Toothed belts in a robot's wrist run on pulleys that are open on their outer side; this piece must keep the belt on and the pulley on its shaft. Take the pulley's outer face as datum. Its teeth measure 59.75 mm over the tips, the back of the running belt 64.3 mm, and its bore 15 mm. The shaft ends 0.5 mm below the face and has a central M6 thread. A cover leaves 8 mm above the face and a radius of about 37 mm round the shaft. With four in each robot, the yearly need is 800, in a closed, dry room.

One disc can do both jobs. I make it 66 mm across, so its rim stands 0.9 mm above the belt's back and still clears the cover by 4 mm.

It is 2 mm DC01 sheet, laser-cut and zinc-plated. A single 6.6 mm hole takes an M6 button-head screw. Disc and head together stand 5.3 mm above the pulley, inside the 8 mm available.

The disc is flat, with no step toward the shaft. Because the shaft ends 0.5 mm below the pulley's face, the screw's force goes through the disc into the pulley and holds it. Tumbling rounds the cut edge, which the belt may touch.

The part in FreeCAD (millimetres):

```python
"""Pulley flange."""

import FreeCAD as App
import Part
from FreeCAD import Vector

CLEARANCE = {3: 3.4, 4: 4.5, 5: 5.5, 6: 6.6, 8: 9, 10: 11, 12: 13.5, 16: 17.5, 20: 22}

SHEET_T = 2
PULLEY_FLANGE = 66
END_SCREW_SIZE = 6

flange = Part.makeCylinder(PULLEY_FLANGE / 2, SHEET_T)
flange = flange.cut(Part.makeCylinder(CLEARANCE[END_SCREW_SIZE] / 2, SHEET_T))

result = flange
Part.show(result)
```
